Please draw the plate that closes one end of a linear unit and holds up the end of its cover.

Datum: centre line, y across, z up from the deck on which the unit's bed is bolted. The bed's end face has M3 threads at y ±44.5, z 9. The cover's end face has M3 threads at y ±55, z 26.5. The cover is 120 mm wide; its top is at z 30 along the sides and arches to z 32 in the middle. Both end faces are flush.

A hand on the cover can put 50 N down through the upper screws, and a thumb can push the plate's middle inwards with 50 N. The end is in plain sight of the operator. 800 a year go into production, all to one drawing.

A flat plate does the whole job, cut by laser from 5052-H32 sheet with its four 3.4 mm holes in the same cut. No bend or thread is needed, since bed and cover have the threads.

The cover's weight and the hand load run down in the plate's own plane, where it is very stiff. The thumb decides the thickness. Between the lower screws, 89 mm apart, a strip 32 mm high and 3.04 mm thick bends 50 × 89³ / (48 × 70,000 × 75) = 0.14 mm. Half that thickness would give eight times as much, over 1 mm, and would feel like a tin lid.

The outline follows the cover's sides and arched top, with 1 mm corners, so no edge stands out. At the bottom it stops 0.2 mm above the deck, so that the bed alone seats there.

The plate is symmetrical and fits either end.

The model, in FreeCAD:

```python
"""Y end plate."""

import FreeCAD as App
import Part
from FreeCAD import Vector

PX = Vector(1, 0, 0)


def pm(half, middle=0):
    """Two places, one on each side of a middle."""
    return [middle - half, middle + half]


PLATE = 3.04
CLEAR = {3: 3.4, 4: 4.5, 5: 5.5, 6: 6.6, 8: 9}
Y_HALF = 60
Y_EAVE = 30
Y_CROWN = 2
BED_PORTS = (pm(44.5), 9)
COVER_PORTS = (pm(55), 26.5)


def crowned(half, low, eave, crown):
    """A rectangle with an arched top."""
    left, right = Vector(0, -half, eave), Vector(0, half, eave)
    sides = Part.makePolygon([left, Vector(0, -half, low), Vector(0, half, low), right])
    arch = Part.Arc(right, Vector(0, 0, eave + crown), left).toShape()
    return Part.Face(Part.Wire(sides.Edges + [arch]))


def holes(places, d, depth):
    return [Part.makeCylinder(d / 2, depth, p, -PX) for p in places]


def end_plate_screws():
    return [Vector(PLATE, y, z) for ys, z in (BED_PORTS, COVER_PORTS) for y in ys]


plate = crowned(Y_HALF, 0.2, Y_EAVE, Y_CROWN).extrude(PX * PLATE)
corners = [
    e for e in plate.Edges
    if abs(e.CenterOfMass.x - PLATE / 2) < 1e-4
    and abs(abs(e.CenterOfMass.y) - Y_HALF) < 1e-4
    and abs(e.CenterOfMass.z - Y_EAVE) < 1e-4
]
plate = plate.makeFillet(1, corners)
plate = plate.cut(holes(end_plate_screws(), CLEAR[3], PLATE))

result = plate
Part.show(result)
```
